A rover's axle carrier holds two motor housings, one on each side, and bolts to the chassis. Datum: the axle line at mid-width; x away from the chassis, y up, z along the axle.

- Housings bear on z = ±14. Each has a 25.94 mm pilot, 2.5 mm long, and four M3 screws on a 38 mm circle at 45° to level.
- Chassis wall: plane x = −29, 1.5 mm thick, with a 22 mm hole on the axle's level, a 3.02 mm hole for a 3 mm dowel at y 21, z 10, and M4 nuts at y ±17.5, z 0.
- Motor leads from both housings pass into the chassis through the 22 mm hole.
- Bottom plate: plane y = −25, M4 screws at x −22, z ±8.
- A tray support bears on plane x = 2, with an M4 screw at y 39, z 0.
- A battery deck fills the space from x = −7.5 toward the chassis above y 39.5.
- Load: 60 N upward on each wheel, 109 mm outside each housing face.
- 40 a year.

Each wheel puts 60 × 109 = 6.5 N m on its face, and the faces must stay parallel, so this is one solid piece of 6061, milled from plate in five set-ups. At 40 a year a casting pattern would not pay.

The body is 28 mm wide and rounded to 25 mm radius. A 26 mm bore runs through it and locates both pilots. The M3 threads are 7 mm deep. From the bore a 19 mm passage leads the wires out through a 21.94 mm spigot that centres the block in the chassis, and the pressed dowel stops it turning.

The two M4 chassis screws pass above and below the bore, their heads sunk in 8 mm counterbores, with at least 1.7 mm of wall left. A lug 8 mm thick rises to y 46 for the tray support. Its back, at x −6, clears the battery deck by 1.5 mm. The outer edges of the port and bore are chamfered 0.5 mm for wires and pilots. The inner edge, where the 19 mm passage breaks into the bore, is rounded to 0.5 mm, by hand through the bore: the motor leads bend over it, and on a sharp edge they could chafe through.

The model, in FreeCAD:

```python
"""Axle block."""

import FreeCAD as App
import Part
from FreeCAD import Vector
import math

CLEAR = {2.2: 2.5, 2.9: 3.2, 3: 3.4, 4: 4.5, 5: 5.5}
CORE = {2.2: 1.7, 2.9: 2.3, 3: 2.5, 4: 3.3, 5: 4.2}
PITCH = {3: 0.5, 4: 0.7, 5: 0.8}
SLIP = 0.06  # off the diameter of a turned or milled pilot
WHEELBASE = 135
TYRE_D = 110
AXLE_X, AXLE_Z = WHEELBASE / 2, TYRE_D / 2
BLOCK_W, BLOCK_R, BLOCK_BACK = 28, 25, 29
BLOCK_BORE, BLOCK_PORT, BLOCK_FILLET, BLOCK_THREAD = 26, 19, 6.5, 7
BLOCK_BOLT_Z, BLOCK_BOLT_SEAT, BLOCK_COUNTERBORE = 17.5, 6, 8
SPIGOT_D, SPIGOT_L = 22, 3  # locates the block in the tub, and lines the motor leads' way
DOWEL_D = 3
DOWEL_DEPTH = 5
DOWEL_AT = (21, 10)
LUG_BACK, LUG_FRONT, LUG_TOP, STAY_SCREW_Z = -6, 2, 46, 94
FLANGE_SCREW_R, FLANGE_SCREW_ANGLES = 19, (45, 135, 225, 315)
BEARING_PRESS = 0.01
BELLY_SCREW_X = 45.5
BELLY_SCREW_Y = 8
BELLY_THREAD = 8
X, Y, Z = Vector(1, 0, 0), Vector(0, 1, 0), Vector(0, 0, 1)
BOTH = (-1, 1)


def polar(r, angle, centre=(0, 0)):
    return centre[0] + r * math.cos(math.radians(angle)), centre[1] + r * math.sin(math.radians(angle))


def at_z(points, z):
    return [(x, y, z) for x, y in points]


FLANGE_SCREWS = [polar(FLANGE_SCREW_R, a) for a in FLANGE_SCREW_ANGLES]


def pins(points, way, d, length):
    return [Part.makeCylinder(d / 2, length, Vector(*p), way) for p in points]


def holes(shape, points, way, d, depth):
    for pin in pins(points, way, d, depth):
        shape = shape.cut(pin)
    return shape


def drilled(shape, points, way, d, depth):
    """Blind holes that end in the drill's point."""
    shape = holes(shape, points, way, d, depth)
    for p in points:
        shape = shape.cut(Part.makeCone(d / 2, 0, 0.3 * d, Vector(*p) + way * depth, way))
    return shape


def tapped(shape, points, way, m, depth):
    shape = drilled(shape, points, way, CORE[m], depth + 4 * PITCH[m])
    return holes(shape, points, way, m, depth)


def mouths(shape, points, way, d, size):
    """Lead-in chamfers or countersinks of 90 degrees on holes of diameter d."""
    for p in points:
        shape = shape.cut(Part.makeCone(d / 2 + size, d / 2, size, Vector(*p), way))
    return shape


def block_outline(back=BLOCK_BACK):
    """The axle block seen along the axle: X outward, Y up."""
    r, f = BLOCK_R, BLOCK_FILLET
    # centres of the fillets at the foot of the lug
    front_x = LUG_FRONT + f
    front = Vector(front_x, math.sqrt((r + f) ** 2 - front_x ** 2), 0)
    rear = Vector(LUG_BACK - f, r + f, 0)
    on_circle = front * (r / (r + f))
    front_angle = (math.degrees(math.atan2(front.y, front.x)) + 180 + 180) / 2
    front_mid = Vector(*polar(f, front_angle, (front.x, front.y)), 0)
    rear_mid = Vector(*polar(f, -45, (rear.x, rear.y)), 0)

    bottom_back, bottom = Vector(-back, -r, 0), Vector(0, -r, 0)
    lug_front, lug_back = Vector(LUG_FRONT, front.y, 0), Vector(LUG_BACK, rear.y, 0)
    top_front, top_back = Vector(LUG_FRONT, LUG_TOP, 0), Vector(LUG_BACK, LUG_TOP, 0)
    rear_end, back_top = Vector(rear.x, r, 0), Vector(-back, r, 0)
    edges = [
        Part.LineSegment(bottom_back, bottom),
        Part.Arc(bottom, Vector(r, 0, 0), on_circle),
        Part.Arc(on_circle, front_mid, lug_front),
        Part.LineSegment(lug_front, top_front),
        Part.LineSegment(top_front, top_back),
        Part.LineSegment(top_back, lug_back),
        Part.Arc(lug_back, rear_mid, rear_end),
        Part.LineSegment(rear_end, back_top),
        Part.LineSegment(back_top, bottom_back),
    ]
    return Part.Face(Part.Wire([e.toShape() for e in edges]))


side = BLOCK_W / 2
block = block_outline().translated(Z * -side).extrude(Z * BLOCK_W)
block = holes(block, [(0, 0, -side)], Z, BLOCK_BORE, BLOCK_W)
for b in BOTH:
    block = mouths(block, [(0, 0, b * side)], Z * -b, BLOCK_BORE, 0.5)
    block = tapped(block, at_z(FLANGE_SCREWS, b * side), Z * -b, 3, BLOCK_THREAD)

spigot = pins([(-BLOCK_BACK, 0, 0)], X * -1, SPIGOT_D - SLIP, SPIGOT_L)[0]
block = block.fuse(spigot).removeSplitter()
spigot_end = [e for e in block.Edges if abs(e.CenterOfMass.x + BLOCK_BACK + SPIGOT_L) < 0.01]
block = block.makeChamfer(0.5, spigot_end)

block = holes(block, [(0, 0, 0)], X * -1, BLOCK_PORT, BLOCK_BACK + SPIGOT_L)
port_edges = [
    e for e in block.Edges
    if all(
        abs(math.hypot(v.X, v.Y) - BLOCK_BORE / 2) < 0.01 and abs(math.hypot(v.Y, v.Z) - BLOCK_PORT / 2) < 0.01
        for v in e.Vertexes
    )
]
block = block.makeFillet(0.5, port_edges)  # where the port breaks into the bore; the motor leads bend over this edge
block = mouths(block, [(-BLOCK_BACK - SPIGOT_L, 0, 0)], X, BLOCK_PORT, 0.5)

block = drilled(block, [(-BLOCK_BACK, *DOWEL_AT)], X, DOWEL_D - BEARING_PRESS, DOWEL_DEPTH + 1)
bolts = [(BLOCK_BOLT_SEAT, b * BLOCK_BOLT_Z, 0) for b in BOTH]
block = holes(block, bolts, X, BLOCK_COUNTERBORE, BLOCK_R)
block = holes(block, bolts, X * -1, CLEAR[4], BLOCK_BOLT_SEAT + BLOCK_BACK)
block = holes(block, [(LUG_FRONT, STAY_SCREW_Z - AXLE_Z, 0)], X * -1, 4, LUG_FRONT - LUG_BACK)
block = tapped(block, [(BELLY_SCREW_X - AXLE_X, -BLOCK_R, b * BELLY_SCREW_Y) for b in BOTH], Y, 4, BELLY_THREAD)

result = block
Part.show(result)
```
